Design the insulation between a motor's copper and the slot it lies in. There are twelve slots a motor, so 48,000 a year.

The slot is 80 mm long. Measured from the motor's axis, it is 11.1 mm wide at 40 mm radius and 17.8 mm at 52.5 mm, and its bottom peaks at 54.9 mm in the middle, with 0.8 mm corner radii. It opens to the bore through a 3 mm mouth, the winding needle's lane. A 2.2 mm thick insulator covers each end of the core. After winding, a strip 9.6 mm wide closes the mouth from inside. The copper is at 220 V, the core is earthed, and the wire is pulled tight over the slot's ends.

The slot's section is constant, so the liner is a PET profile of the same shape, cut to length; nothing has to be folded on the bench. It is 0.5 mm thick all round, which takes little room from the copper.

It is 84 mm long. The 2 mm beyond the core at each end keeps the wire off the sharp edge of the steel, and still ends below the 2.2 mm end insulators.

The usual gap in such insulation is at the mouth, where copper can creep round to the tooth tip. Here both sides turn in under the tips and stop 1.7 mm from the middle of the slot, just outside the 3 mm lane. The closing strip then laps each lip by 3.1 mm. The outer corners match the slot's 0.8 mm radius, so the liner lies against the steel.

The model, in build123d:

```python
"""Slot liner."""

from math import acos, cos, radians, sin, tan
from build123d import *

SHEET = 0.5
SHEETS = 160
STACK = SHEET * SHEETS
SLOTS = 12
TOOTH = 10
TOOTH_ROOT = 53
TOOTH_TIP = 40
SLOT_CORNER = 0.8
LINER, LINER_LIP, LINER_OVER = 0.5, 1.7, 2  # its lips turn in under the tooth tips, to this far from the slot's middle


def turned(point, angle):
    c, s = cos(radians(angle)), sin(radians(angle))
    return (point[0] * c - point[1] * s, point[0] * s + point[1] * c, *point[2:])


def outline(corners, plane=Plane.XY):
    """A face through corners (x, y) or (x, y, radius)."""
    points = [Vector(*c[:2]) for c in corners]
    rounds = []
    for before, corner, after, c in zip(points[-1:] + points, points, points[1:] + points, corners):
        u, v = (before - corner).normalized(), (after - corner).normalized()
        half, radius = acos(max(u.dot(v), -1)) / 2, c[2] if len(c) > 2 else 0
        rounds.append((corner + u * radius / tan(half), corner + (u + v).normalized() * radius * (1 / sin(half) - 1), corner + v * radius / tan(half)) if radius else (corner, None, corner))
    edges = []
    for (start, middle, end), (onward, _, _) in zip(rounds, rounds[1:] + rounds):
        edges += [Edge.make_three_point_arc(start, middle, end)] if middle is not None else []
        edges += [Edge.make_line(end, onward)] if (onward - end).length > 1e-6 else []
    with BuildSketch(plane) as face:
        add(Face(Wire(edges)))
    return face.sketch


HALF_SLOT = 180 / SLOTS


def in_slot(along, across):
    """A point given along and across a tooth, in the frame of the slot beside it."""
    return turned((along, -across), HALF_SLOT)


def slot_side(inset, radius):
    """Half of a slot, or of its liner's inner face: from the middle of the yoke to the corner under the tooth's tip."""
    across, root, tip = TOOTH / 2 + inset, TOOTH_ROOT - inset, TOOTH_TIP + inset
    flank = (tip * sin(radians(HALF_SLOT)) - across) / cos(radians(HALF_SLOT))
    return [(root / cos(radians(HALF_SLOT)), 0, radius), (*in_slot(root, across), radius), (tip, flank, radius)]


def both_sides(half):
    """Corners that start on the x axis, with their mirror image before them."""
    return [(p[0], -p[1], *p[2:]) for p in reversed(half[1:])] + half


def liner_line(inset, radius):
    """One face of the slot liner, from one lip to the other."""
    return both_sides([*slot_side(inset, radius), (TOOTH_TIP + inset, LINER_LIP)])


with BuildPart() as liner:
    extrude(outline(liner_line(0, SLOT_CORNER) + liner_line(LINER, SLOT_CORNER - LINER)[::-1]), STACK + 2 * LINER_OVER)

result = liner.part
```
